- Drives a scrub brush's belt from its electric motor.
- Belt: seven ribs, PJ section, 2.34 mm pitch. Its middle runs 21 mm from the motor's mounting face, which is the datum.
- The driven pulley is 84 mm across. The brush needs at least 10.5 N m and 500 rpm; the motor gives 4.1 N m at 1,750 rpm.
- Motor shaft: 14 mm, with a shoulder at 5 mm, its end at 24.5 mm and a 5 mm key. An M6 button-head screw, its head 3.3 mm high, and a 22 mm washer, 2 mm thick, go into its end.
- A cover's inner wall stands 35 mm from the datum.
- When the brush jams, the motor's torque rises to about 10 N m.
- Humid air, 800 pieces a year.

The torque calls for a reduction of at least 10.5 / 4.1 = 2.56, and the speed for at most 3.5. The pulley may thus be 24 to 32 mm across. Near 24 mm the belt grooves would almost meet the keyway: their floor would lie at 10 mm radius and the keyway's at 9.3 mm. At 31 mm there are 4 mm of steel between them, and the brush gets 11 N m and up to 646 rpm.

With so thin a wall I use C45 steel, turned from bar, grooved, broached for the key and zinc-plated. At 10 N m the belt pulls with 10 / 0.0155 = 650 N.

The pulley starts at the shaft's shoulder and is 26 mm long. A recess 23 mm across and 6 mm deep takes the washer and the screw's head, so nothing stands out towards the cover. The wall there is 2 mm under the last grooves.

The model, in build123d:

```python
"""Motor pulley."""

import math
from build123d import *

HOME = Location()


def rect(u0, u1, v0, v1, radius=0):
    return [(u0, v0, radius), (u1, v0, radius), (u1, v1, radius), (u0, v1, radius)]


def contour(corners, inset=0):
    """A closed wire through corners (u, v, radius), with each side moved inward by inset (one number, or one a side)."""
    count = len(corners)
    points = [Vector(*c[:2]) for c in corners]
    hand = math.copysign(1, sum(points[k - 1].cross(points[k]).Z for k in range(count)))
    insets = inset if isinstance(inset, list) else [inset] * count
    ways = [(points[(k + 1) % count] - points[k]).normalized() for k in range(count)]
    turns = []
    for k, corner in enumerate(corners):
        into, out, before, after = ways[k - 1], ways[k], insets[k - 1], insets[k]
        sine = into.cross(out).Z
        tip = points[k] + (out * before - into * after) * (hand / sine)
        radius = corner[2] if len(corner) > 2 else 0
        radius = radius and max(radius - math.copysign(1, sine * hand) * (before + after) / 2, 0)
        half = math.atan2(abs(sine), into.dot(out)) / 2
        reach = radius * math.tan(half)
        turns.append((tip - into * reach, tip + (out - into).normalized() * radius * (1 / math.cos(half) - 1), tip + out * reach, radius))
    edges = []
    for (start, middle, end, radius), following in zip(turns, turns[1:] + turns[:1]):
        if radius:
            edges.append(Edge.make_three_point_arc(start, middle, end))
        if (following[0] - end).length > 1e-6:
            edges.append(Edge.make_line(end, following[0]))
    return Wire(edges)


def pad(plane, corners, depth, mode=Mode.ADD, both=False):
    extrude(plane * Face(contour(corners)), depth, dir=plane.z_dir, both=both, mode=mode)


def turned(profile, place=HOME, mode=Mode.ADD):
    """Revolves corners (radius, z) about the z axis of place."""
    revolve(place * (Plane.XZ * Face(contour(profile))), Axis(place), mode=mode)


def slab(x0, x1, y0, y1, z0, z1, radius=0, mode=Mode.ADD):
    """A box with its upright edges rounded."""
    pad(Plane.XY.offset(z0), rect(x0, x1, y0, y1, radius), z1 - z0, mode)


def key_size(shaft):
    """DIN 6885: the key's width, and how far from the axis its seat and its keyway end."""
    width = 6 if shaft > 17 else 5
    return width, shaft / 2 - width * 0.6, shaft / 2 + width / 2 - 0.2


def keyway(bore, z0, z1):
    width, _, roof = key_size(bore)
    slab(0, roof, -width / 2, width / 2, z0, z1, mode=Mode.SUBTRACT)


BRUSH_BEARING = (15.875, 35, 11)
BRUSH_BORE = 15.9
BEARING_Z = (-49.4, -9.6)  # only for the brush pulley: the inner faces of its shaft's two bearings
PULLEY_D, PULLEY_Z, RIBS, RIB_PITCH = (84, 31), (11, 31), 7, 2.34  # ISO 9982 PJ
PULLEY_SEAT, MOTOR_SHOULDER = PULLEY_Z[1] - 6, 5


def spindle(outside, bore=None):
    """Turns an outside profile, listed by rising z, round a bore listed likewise."""
    turned(outside + (bore or [(0, outside[0][1]), (0, outside[-1][1])])[::-1])


RIB_Z = [sum(PULLEY_Z) / 2 + (k - (RIBS - 1) / 2) * RIB_PITCH for k in range(RIBS)]
NECK_R = 11.5  # only the brush pulley has this neck, which bears on a bearing's inner ring
RIB_SLOT, RIB_FLANK = (0.6, 2), math.tan(math.radians(20))  # floor and depth of the 40 degree grooves
PULLEYS = {
    "Brush pulley": ([(NECK_R, BEARING_Z[1] + BRUSH_BEARING[2]), (NECK_R, PULLEY_Z[0]), (PULLEY_D[0] / 2, PULLEY_Z[0]), (PULLEY_D[0] / 2, PULLEY_Z[1])], BRUSH_BORE, 30),
    "Motor pulley": ([(PULLEY_D[1] / 2, MOTOR_SHOULDER), (PULLEY_D[1] / 2, PULLEY_Z[1])], 14.02, 23),
}  # outside, bore, recess for the end screw
name = "Motor pulley"

outside, bore, recess = PULLEYS[name]
rim, (floor, deep) = outside[-1][0], RIB_SLOT
flank = [(rim - deep, floor / 2), (rim, floor / 2 + deep * RIB_FLANK), (rim + 1, floor / 2 + deep * RIB_FLANK)]
with BuildPart() as wheel:
    spindle(outside, [(bore / 2, outside[0][1]), (bore / 2, PULLEY_SEAT), (recess / 2, PULLEY_SEAT), (recess / 2, PULLEY_Z[1])])
    for z in RIB_Z:
        turned([(r, z + half) for r, half in flank] + [(r, z - half) for r, half in flank[::-1]], mode=Mode.SUBTRACT)
    keyway(bore, 0, PULLEY_SEAT + 1)

result = wheel.part
```
